A service hatch in a drone's plastic body needs firm threads, and the 1.5 mm skin can't hold them. This piece lies flat against the inside of the skin and supplies them.

- Opening in the skin: 50 x 98 mm with 8 mm corners; its centre is the datum. Hands and tools pass through it.
- Eight M3 posts at (±31.5, ±24) and (±17, ±55.5). They are 5 mm long, need 4.2 mm holes in metal, seat flush with the inner face and stand out through the skin.
- The hatch lands on the posts. A 3.2 mm foam gasket between skin and hatch must then be squeezed by a quarter to a third.
- Fixed for life; outdoor damp.
- 100 a year.

Gasket squeeze settles the thickness. Of a post's 5 mm, the skin takes 1.5 mm and the ring the rest that isn't gap. With 1.21 mm sheet, 2.29 mm is left for the gasket, which squeezes it by 28%. A 2 mm ring would leave 1.5 mm and crush it by 53%.

I use 5052 sheet: it is soft enough for the posts to press in and doesn't rust. A laser cuts the outline, opening and eight 4.2 mm holes in one go, and tumbling takes off the burrs.

The opening matches the skin's. Outside, the ring measures 76 x 124 mm, so its band is 13 mm wide with the posts on its centre line. That leaves 6.5 mm from a post's centre to the edge on both sides and a broad face for the adhesive. The outer corners have an 18 mm radius.

CAD program (OpenSCAD, mm):

```openscad
// Hatch ring.

$fn = 96;

clinch_hole = 4.2;
hatch_size = [76, 124];
hatch_r = 18;
hatch_opening = [50, 98];
hatch_opening_r = 8;
hatch_ring_t = 1.21;
hatch_screws = [for (p = [[31.5, 24], [17, 55.5]], sx = [1, -1], sy = [1, -1]) [sx * p[0], sy * p[1]]];

module rounded_rectangle(size, r) {
    offset(r = r)
        square([size[0] - 2 * r, size[1] - 2 * r], center = true);
}

module holes(d, points) {
    for (p = points)
        translate(p)
            circle(d = d);
}

linear_extrude(height = hatch_ring_t)
    difference() {
        rounded_rectangle(hatch_size, hatch_r);
        rounded_rectangle(hatch_opening, hatch_opening_r);
        holes(clinch_hole, hatch_screws);
    }
```
